This is the endless body of a drive track for a mower on 45° grass banks, and it must hold 43 steel cores at 60 mm pitch and two plies of steel cord, each 61 mm wide. From the track's centre line and inner face, the cords lie 7 mm out, from 14 to 75 mm each side, and the cores' 22 mm long bridges are centred 5 mm out; sprocket teeth 16 mm wide enter 14 mm deep between the bridges, wheel rims run from 18 to 38 mm each side, and a fixed plate stands 82 mm inboard. The sprocket pulls with up to 3.5 kN; 800 tracks are needed a year.

Cores and cords carry the pull, so the body has to hold them and grip the bank. Natural rubber, press-moulded round them, does both in one cure.

- The band is 150 mm wide, which leaves 7 mm to the fixed plate. It is 14 mm thick, with the cords in its middle.
- Between two cores there is a window 19 mm wide, 1.5 mm wider than a tooth on each side. It goes right through, so that soil can leave.
- Only 1 mm of rubber covers the bridges there, so that the teeth push nearly on steel.
- Four rows of six-sided blocks stand 14 mm high. The outer rows are shifted by half a pitch, so that blocks meet the ground in turn. Their sides taper by 15° to leave mould and mud.

Grip on a wet 45° bank is to be tested.

The part in build123d (millimetres):

```python
"""Track, as it lies round its wheels. y = 0 is its centre line, and z = 0 the ground under its blocks; the inner face of its lower run is z = 28."""

import functools
import math
from build123d import *

TRACK_W = 150
PITCH, LINKS = 60, 43
BAND, CORD, TREAD_H = 14, 7, 14  # band, pitch line over its inside, tread blocks
PLY_W, PLY_T = 61, 1.6  # two plies of steel cords on the pitch line, whose plain rubber edges the mould locates
PLY_Y = (TRACK_W - PLY_W) / 2
TREAD_L, TREAD_W, TREAD_DRAFT, TREAD_ROWS = 46, 32, 15, (27, 58)
WINDOW, SKIN = (42, 19), 1  # between two cores, for a tooth of the sprocket; the rubber over a core's bridge
CORE_Z, CORE_DRAFT, CORE_BRIDGE, CORE_WING = 5, 5, (22, 12), (56, 4.2, 2.8)  # forged cores under the cords: parting, draft, the bridge that the teeth push, half span and thicknesses
HORN_YS, HORN_FOOT, HORN_TIP, HORN_H = (10.5, 17), 20, 10, 16  # two guide horns on each core
TREAD = BAND + TREAD_H
IDLER_R = 92
ROLLER_R = 56
TEETH = 9
SPROCKET_R = round(TEETH * PITCH / math.tau - CORD)
FRONT_IDLER, REAR_IDLER, SPROCKET = (-474, TREAD + IDLER_R), (484, 130), (-375, 232)
ROLLER_XS, ROLLER_Z = (-296, -79, 79, 296), TREAD + ROLLER_R
MOTOR_ANGLE = 135


def sin(a):
    return math.sin(math.radians(a))


def cos(a):
    return math.cos(math.radians(a))


def tan(a):
    return math.tan(math.radians(a))


def polar(r, a, about=(0, 0)):
    return (about[0] + r * cos(a), about[1] + r * sin(a))


def outline(corners, plane=Plane.XY):
    """A polygon from corners (u, v) or (u, v, radius)."""
    with BuildSketch() as sketch:
        area = sum(a[0] * b[1] - a[1] * b[0] for a, b in zip(corners, [*corners[1:], corners[0]]))
        Polygon(*[c[:2] for c in corners[::1 if area > 0 else -1]], align=None)
        for u, v, *radius in corners:
            if radius and radius[0]:
                fillet(sketch.vertices().sort_by_distance((u, v, 0))[0], radius[0])
    return sketch.sketch.moved(plane.location)


def both_sides(half):
    """The corners of an outline that is symmetric about u = 0."""
    return [*half, *[(-u, *rest) for u, *rest in half[::-1] if u]]


def tangents(wheels):
    """For wheels (u, v, r) in anticlockwise order: the angle at which a band round them leaves each."""
    return [math.degrees(math.atan2(b[1] - a[1], b[0] - a[0]) - math.acos((a[2] - b[2]) / math.dist(a[:2], b[:2])))
            for a, b in zip(wheels, [*wheels[1:], wheels[0]])]


def wrapped(wheels, grow=0, plane=Plane.XY):
    """The area inside a band that is stretched round wheels (u, v, r), in anticlockwise order; r is negative for a wheel on its back."""
    leaves = tangents(wheels)
    with BuildSketch() as sketch:
        with BuildLine():
            for k, (u, v, r) in enumerate(wheels):
                nu, nv, nr = wheels[(k + 1) % len(wheels)]
                CenterArc((u, v), abs(r + grow), leaves[k - 1] + 180 * (r < 0), (leaves[k] - leaves[k - 1]) % 360 - 360 * (r < 0))
                Line(polar(r + grow, leaves[k], (u, v)), polar(nr + grow, leaves[k], (nu, nv)))
        make_face()
    return sketch.sketch.moved(plane.location)


def block(xs, ys, zs, r=0, mode=Mode.ADD):
    extrude(outline([(x, y, r) for x, y in ((xs[0], ys[0]), (xs[1], ys[0]), (xs[1], ys[1]), (xs[0], ys[1]))], Plane.XY.offset(zs[0])), zs[1] - zs[0], mode=mode)


TRACK_WHEELS = [(*FRONT_IDLER, IDLER_R), (ROLLER_XS[-1], ROLLER_Z, ROLLER_R), (*REAR_IDLER, IDLER_R), (*SPROCKET, SPROCKET_R)]


def track_places(count, phase=0):
    """Even steps along the track's pitch line, from a pocket of the sprocket: planes on the band's inside, z outward."""
    leaves, runs = tangents(TRACK_WHEELS), []
    for k, (x, z, r) in enumerate(TRACK_WHEELS):
        nx, nz, nr = TRACK_WHEELS[(k + 1) % len(TRACK_WHEELS)]
        wrap = (leaves[k] - leaves[k - 1]) % 360
        runs.append((math.radians(wrap) * (r + CORD), (x, z), r, leaves[k - 1], wrap))
        runs.append((math.dist(polar(r, leaves[k], (x, z)), polar(nr, leaves[k], (nx, nz))), (x, z), r, leaves[k], 0))
    total, places = sum(run[0] for run in runs), []
    pocket = math.radians((leaves[-1] - MOTOR_ANGLE + 180 / TEETH) % 360) * (SPROCKET_R + CORD)
    for n in range(count):
        s = (total - runs[-1][0] - pocket + (n + phase) * total / count) % total
        for length, centre, r, start, wrap in runs:
            if s <= length:
                a = start + wrap * s / length
                x, z = polar(0 if wrap else s, a + 90, polar(r, a, centre))
                places.append(Plane((x, 0, z), x_dir=(-sin(a), 0, cos(a)), z_dir=(cos(a), 0, sin(a))))
                break
            s -= length
    return places


def make_track_cords():
    """Endless steel cords side by side, as one ply."""
    with BuildPart() as ply:
        extrude(wrapped(TRACK_WHEELS, CORD + PLY_T / 2, Plane.XZ), PLY_W / 2, both=True)
        extrude(wrapped(TRACK_WHEELS, CORD - PLY_T / 2, Plane.XZ), PLY_W / 2, both=True, mode=Mode.SUBTRACT)
    return ply.part


def core_bridge(grow=0):
    long, high = CORE_BRIDGE
    return wrapped([(way * (long - high) / 2, CORE_Z, high / 2) for way in (-1, 1)], grow, Plane.XZ)


def make_track_core():
    """x runs along the track, and z = 0 is the band's inside. The sprocket pushes the bridge, and the wings lead its push into the cords."""
    (long, high), (span, root, tip), (inner, outer) = CORE_BRIDGE, CORE_WING, HORN_YS
    low, top, lean = CORE_Z - high / 2, CORE_Z + high / 2, HORN_H * tan(CORE_DRAFT)
    front = [(inner + 1, top, 1.5), (inner + 2, CORE_Z), (span, CORE_Z), (span - 0.4, CORE_Z - tip, 1.5), (outer, CORE_Z - root, 1.5),
             (outer - lean, -HORN_H, 1.5), (inner + lean, -HORN_H, 1.5), (inner, low, 1.5)]
    with BuildPart() as core:
        extrude(core_bridge(), span + 1, both=True)
        for s in (-1, 1):
            extrude(outline(both_sides([(HORN_FOOT / 2, CORE_Z), (HORN_TIP / 2, -HORN_H, 3)]), Plane.XZ.offset(s * (inner + outer) / 2)), (outer - inner) / 2 + 1.5, both=True)
        extrude(outline(both_sides(front), Plane.YZ), long, both=True, mode=Mode.INTERSECT)
    return core.part


def track_inserts():
    """The plies of cords, and the cores."""
    ply, core = make_track_cords(), make_track_core()
    return [Pos(0, s * PLY_Y, 0) * ply for s in (-1, 1)] + [place.location * core for place in track_places(LINKS)]


@functools.cache
def track_body():
    root = 4  # the blocks start inside the band
    with BuildPart() as tread:
        with BuildSketch(Plane.XY.offset(BAND - root)):
            long, wide = TREAD_L / 2, TREAD_W / 2
            Polygon((long, -wide / 2), (long, wide / 2), (0, wide), (-long, wide / 2), (-long, -wide / 2), (0, -wide), align=None)
        extrude(amount=TREAD_H + root + 1, taper=TREAD_DRAFT)
    with BuildPart() as window:
        block(*[(-size / 2, size / 2) for size in WINDOW], (-BAND / 2, TREAD), 3)
    with BuildPart() as skin:
        extrude(core_bridge(SKIN), HORN_YS[0] + 1.5, both=True)
    with BuildPart() as track:
        extrude(wrapped(TRACK_WHEELS, BAND, Plane.XZ), TRACK_W / 2, both=True)
        extrude(wrapped(TRACK_WHEELS, 0, Plane.XZ), TRACK_W / 2, both=True, mode=Mode.SUBTRACT)
        add([tread.part.moved(place.location * Pos(0, s * y, 0)) for row, y in enumerate(TREAD_ROWS) for s in (-1, 1) for place in track_places(LINKS, row / 2)])
        extrude(wrapped(TRACK_WHEELS, TREAD, Plane.XZ), TRACK_W, both=True, mode=Mode.INTERSECT)
        add([window.part.moved(place.location) for place in track_places(LINKS, 0.5)], mode=Mode.SUBTRACT)
        add([skin.part.moved(place.location) for place in track_places(LINKS)])
    return track.part


@functools.cache
def make_track():
    with BuildPart() as track:
        add(track_body())
        add(track_inserts(), mode=Mode.SUBTRACT)
    return track.part


result = make_track()
```
